Above three drawers in a dresser's base, one rail ties the front frame together and carries the front of the worktop. Measure from its centre and from the top of the drawer openings.

The end uprights, 22 mm thick, have their inner edges at ±821 mm, with 8 mm dowels 9.75 and 29.25 mm up. Two posts, 44 mm wide and 22 mm thick, stand under the rail at ±281, each with two dowels 12 mm either side of its centre. All dowels lie 11 mm behind the face. The worktop's underside is 39 mm up.

Drawer fronts close against the rail's face, lapping it by 8 mm. Inside, each drawer's stop strikes its rear face within 10 mm of the lower edge. The upper cabinet puts up to 450 N on each 518 mm opening. We build 200 a year.

The worktop and the drawer openings fix the height at 39 mm. The wood and the thickness are left to choose: pine, 22 mm thick, flush with the uprights and posts.

Taken alone over one opening, the rail sees 450 N × 518 mm / 8 = 29,100 N·mm. Divided by a section modulus of 22 × 39² / 6 = 5,580 mm³, that is about 5 MPa, low for pine along the grain.

At 1642 mm it is too long for many machine tables, so it has no shaping at all: it is sawn to length and bored in a jig. Two 8 mm dowels at each end stop it from twisting, and two over each post do the same there. All holes are 16 mm deep. The lower edge stays square, which gives the drawer stops a full face to strike.

CAD program (CadQuery, mm):

```python
"""Base top rail."""

import cadquery as cq

FRAME_T = 22
DOWEL_D = 8
DOWEL_HOLE = 16
POST_DOWEL = 12
PITCH = 562
DOOR_W = 534
LAP = 8
OPEN_W = DOOR_W - 2 * LAP
FRAME_SPAN = 2 * PITCH + OPEN_W
POSTS = (-PITCH / 2, PITCH / 2)
TOP_Z = 870
TOP_T = 25
DRAWER_Z = 706
DRAWER_H = 100
RAIL_H = TOP_Z - TOP_T - (DRAWER_Z + DRAWER_H)

rail = cq.Workplane("XY").box(FRAME_SPAN, FRAME_T, RAIL_H, centered=(True, False, False))

# Two dowel holes in each end
end_holes = (
    cq.Workplane("YZ", origin=(-FRAME_SPAN / 2, 0, 0))
    .pushPoints([(FRAME_T / 2, RAIL_H / 4), (FRAME_T / 2, RAIL_H * 3 / 4)])
    .circle(DOWEL_D / 2)
    .extrude(DOWEL_HOLE)
)

# Two dowel holes up into the underside at each post
post_holes = (
    cq.Workplane("XY")
    .pushPoints([(x + s * POST_DOWEL, FRAME_T / 2) for x in POSTS for s in (-1, 1)])
    .circle(DOWEL_D / 2)
    .extrude(DOWEL_HOLE)
)

result = rail.cut(end_holes).cut(end_holes.mirror("YZ")).cut(post_holes)
```
